Here's a fixed axle for the front wheel of a 570 kg street machine. The hub turns on two ball bearings with a 20 mm bore, each 12 wide, with their middles 34 to either side of the wheel's centre. Loose sleeves fill the space between the bearings and from them to the fork. The fork's legs are 8 mm plates with inner faces 85 from the centre and holes of 20.2.

A depot mechanic must be able to draw the axle out sideways and drop the wheel. The whole stack has to be clamped tight. The ground pushes up with 2.8 kN and sideways with 1.4 kN at the tyre, 150 below the axle, and bumps double both. Expect salt and water. Yearly need: 150.

The bearings fix the diameter at 20, so strength has to come from the steel. Together the two loads put 4.5 kN on one bearing and bend the axle by 142 N m there. That is 181 MPa, or 362 when a bump doubles it. Mild steel would yield at 235, so I choose 42CrMo4, quenched and tempered, which yields at 750 in this size.

It is a turned pin of 19.98, which slides through the bearings by hand. A head 30 across and 6 thick bears on one leg. The other end has an M10 thread, 18 deep, for a screw and washer.

The shank is 185.5 long, while the fork measures 186 over its legs. It therefore ends 0.5 inside, and the washer presses on the leg, not on the axle. That clamps legs, sleeves and bearings into one stack. Undo one screw and the axle draws out by its head. A plain round head would leave a spanner nothing to hold, and a screw stiff with salt can turn the axle with it. So the head has two flats, 27 across. Zinc plating guards it against salt. A coat of 0.008 adds 0.016 to the diameter, and a bearing's bore may be 0.01 under 20, so the shank is turned to 19.96 and measures 19.98 over the zinc.

The model, in build123d:

```python
"""Front axle."""

import math
from build123d import *

CUT = Mode.SUBTRACT
FORK_HALF = 85
FORK_T = 8
B6004 = (20, 42, 12)
HEAD_FLATS = 27  # across, for a spanner


def path(corners, closed=False):
    """Lines through corners (u, v) or (u, v, radius)."""
    points, runs = [Vector(c[0], c[1]) for c in corners], []
    for k, (corner, p) in enumerate(zip(corners, points)):
        if len(corner) < 3 or not corner[2]:
            runs.append([p])
            continue
        a, b = (points[k - 1] - p).normalized(), (points[(k + 1) % len(points)] - p).normalized()
        half, r = math.acos(a.dot(b)) / 2, corner[2]
        runs.append([p + a * (r / math.tan(half)), p + (a + b).normalized() * (r / math.sin(half) - r), p + b * (r / math.tan(half))])
    edges = []
    for run, following in zip(runs, runs[1:] + [runs[0] if closed else None]):
        if len(run) == 3:
            edges.append(Edge.make_three_point_arc(*run))
        if following and (following[0] - run[-1]).length > 1e-6:
            edges.append(Edge.make_line(run[-1], following[0]))
    return Wire(edges)


def outline(*corners):
    return Face(path(corners, closed=True))


def turned(*corners, on=Location(), mode=Mode.ADD):
    """Revolves corners (diameter, z) or (diameter, z, chamfer) about z."""
    points, profile = [Vector(c[0] / 2, c[1]) for c in corners], []
    for k, (c, p) in enumerate(zip(corners, points)):
        profile += [p + (q - p).normalized() * c[2] for q in (points[k - 1], points[(k + 1) % len(points)])] if len(c) > 2 else [p]
    domed(*[(p.X, p.Y) for p in profile], on=on, mode=mode)


def domed(*corners, on=Location(), mode=Mode.ADD):
    """Revolves corners (radius, z) or (radius, z, fillet) about z."""
    revolve(on * (Plane.XZ * outline(*corners)), Axis(on.position, Plane(on).z_dir), mode=mode)


PITCH = {3: 0.5, 5: 0.8, 6: 1, 8: 1.25, 10: 1.5}


def end_thread(place, d, depth):
    """A tapped blind hole, with the tap drill's run-on and point."""
    core = d - PITCH[d]
    turned((0, 0), (d, 0), (d, -depth), (core, -depth), (core, -depth - 4), (0, -depth - 4 - 0.3 * core), on=place, mode=CUT)


half, d = FORK_HALF + FORK_T, B6004[0] - 0.02
with BuildPart() as axle:
    turned((0, -half - 6), (30, -half - 6, 1), (30, -half, 0.5), (d, -half), (d, half - 0.5, 1), (0, half - 0.5))
    end_thread(Pos(0, 0, half - 0.5), 10, 18)
    with Locations(*[(0, s * (HEAD_FLATS / 2 + 5), -half - 3) for s in (1, -1)]):
        Box(40, 10, 8, mode=CUT)  # flats that hold the axle while its screw is turned

result = axle.part
```
